Under the feet of a small toy that children push over tables and floors, this roller must turn freely without oil and carry the whole 80 g toy when it tips onto one foot. It runs on a fixed steel pin of 1.5 mm whose axis is 4 mm above the floor, between two cheeks 4.6 mm apart, in a recess that is 8.8 mm across at the toes and open to the rear at the heels, and 800,000 are needed a year.

The axis height fixes the diameter at 8 mm. Acetal slides dry on steel, and injection moulding suits the number.

The bore is 1.7 mm, 0.2 mm over the pin. With a friction coefficient of about 0.2, the drag at the tread is 0.2 × 0.75 / 4, or 4% of the load, so a light push is enough.

The hub is 4 mm wide and leaves 0.3 mm to each cheek. The rim is 0.1 mm lower on each side, so only the small hub can rub.

A solid disc would be over 3 mm thick from bore to tread and would sink. Both faces are therefore hollowed, which leaves a 2 mm web between a hub and a rim of about 1 mm each.

The mould parts at the middle of the tread, which falls by 0.03 mm to each side as draft. The gate is a 0.4 mm pin point on the web, at the bottom of one hollow. That is away from the tread and 1 mm below the hub's face, so its stub can't scrape a cheek.

The model, in FreeCAD:

```python
"""Roller."""

import FreeCAD as App
import Part
from FreeCAD import Vector

ROLLER_D = 8
ROLLER_W = 4
AXLE_D = 1.5

r, half, bore = ROLLER_D / 2, ROLLER_W / 2, AXLE_D / 2 + 0.1
face = ((bore, half - 0.2), (bore + 0.2, half), (bore + 1, half), (bore + 1.2, half - 1), (r - 1.2, half - 1), (r - 1, half - 0.1), (r - 0.3, half - 0.1), (r - 0.03, half - 0.4))
points = [Vector(a, 0, -b) for a, b in face] + [Vector(r, 0, 0)] + [Vector(a, 0, b) for a, b in face[::-1]]
profile = Part.Face(Part.makePolygon(points + points[:1]))
roller = profile.revolve(Vector(0, 0, 0), Vector(0, 0, 1), 360)

result = roller
Part.show(result)
```
